Until a toy is first used, something must keep its two button cells apart, and a child must then be able to pull it out by hand. The cells are pressed face to face with about 1 N. With their common axis as datum, one face is a raised pole 5.6 mm across and the other belongs to a can 7.9 mm across. The box round them ends 4.3 mm in front of the axis. To the rear, the way out is a slit 7.2 mm long and 1 mm wide through a wall from 8.2 to 10 mm behind the axis. The gap between the cells should stay near 0.1 mm, since their springs are set for it. The toy may spend a year in a carton; 1,000,000 are needed annually.

PET film 0.1 mm thick insulates, keeps its shape in storage and slides out easily. It is cut flat on a steel-rule die, a cheap way to make a shape with no bends.

The tongue is 6 mm wide, so it covers the 5.6 mm pole and still passes the 7.2 mm slit. It starts 3.3 mm in front of the cells' axis, 0.5 mm past the pole's edge and 1 mm short of the box's end.

Outside the wall the strip widens to a 9 mm grip that ends 19.5 mm behind the axis, which leaves 9.5 mm to hold. The grip is wider than the slit, so it can't be pushed inside. Its outer corners are rounded to 2 mm and the others to 1 mm, which leaves no sharp notch where a tear could start.

CAD program (CadQuery, mm):

```python
"""Pull strip. It lies flat, and y points to the rear from an origin 2.5 mm in front of the cells' axis; the wall's outside is at NAPE_Y."""

import cadquery as cq

NAPE_Y = 12.5
STRIP_T, STRIP_W, STRIP_Y, STRIP_GRIP = 0.1, 6, (-0.8, 22), 9
STRIP_NECK = NAPE_Y + 3  # the grip widens clear of the slit
STRIP_SIDE = [(STRIP_W / 2, STRIP_Y[0]), (STRIP_W / 2, STRIP_NECK - 2), (STRIP_GRIP / 2, STRIP_NECK), (STRIP_GRIP / 2, STRIP_Y[1])]
STRIP_OUTLINE = STRIP_SIDE + [(-x, y) for x, y in reversed(STRIP_SIDE)]

strip = (
    cq.Workplane("XY")
    .polyline(STRIP_OUTLINE)
    .close()
    .extrude(STRIP_T)
    .edges("|Z and (not >Y)")
    .fillet(1)
    .edges("|Z and >Y")
    .fillet(2)
)

result = strip
```
